Two identical cross members tie the feet of a frame carrier together, so that's 1,200 a year. Use the line through the end screws as datum.

Each end enters a groove 8.3 mm high in a side wall; the groove floors are 370 mm apart. One M4 screw comes through each wall on the groove's mid-height and stands 10.5 mm out of its floor. The front member meets an elevator's locating post at mid-span: that face must be 7 mm ahead of the screw line, and the post can be shoved with 100 N. The rear member is turned round, and its outer face, also 7 mm from the screw line, finishes flush with the walls. On the other side there's room for 40 mm. The members get wet with deionised water.

This can be a plain length of flat bar, so I keep the stock section, 25.4 × 8 mm, and machine only the ends. 6061-T6 taps well and anodises against the wet.

The 8 mm thickness enters the 8.3 mm groove with 0.15 mm above and below, so the bar can't roll about its single screw. Length is 370 mm, floor to floor. Both bars must be cut equal, because they set the distance between the walls.

The screw holes sit 7 mm from one long edge, which puts that edge on the post or flush at the rear. The remaining 18.4 mm gives a broad end face to hold the corner square. A 100 N shove at mid-span gives 100 × 370 / 4 / 860 = 11 MPa.

Each end is drilled 15 mm deep and threaded for 12 mm, more than the screw's 10.5 mm reach.

The model, in FreeCAD:

```python
"""Bottom bar. Origin: the middle of the line through both screws."""

import FreeCAD as App
import Part
from FreeCAD import Vector

SIDES = (-1, 1)  # left, right
M4 = 4
M4_CORE = 3.3
M4_THREAD = 12
M4_DRILLED = 15
BAR_L = 370
BAR_W = 25.4
BAR_T = 8
BAR_EDGE = 7

bar = Part.makeBox(BAR_L, BAR_W, BAR_T, Vector(-BAR_L / 2, -BAR_EDGE, -BAR_T / 2))
for s in SIDES:
    end = Vector(s * BAR_L / 2, 0, 0)
    inward = Vector(-s, 0, 0)
    bar = bar.cut(Part.makeCylinder(M4_CORE / 2, M4_DRILLED, end, inward))
    bar = bar.cut(Part.makeCylinder(M4 / 2, M4_THREAD, end, inward))

result = bar
Part.show(result)
```
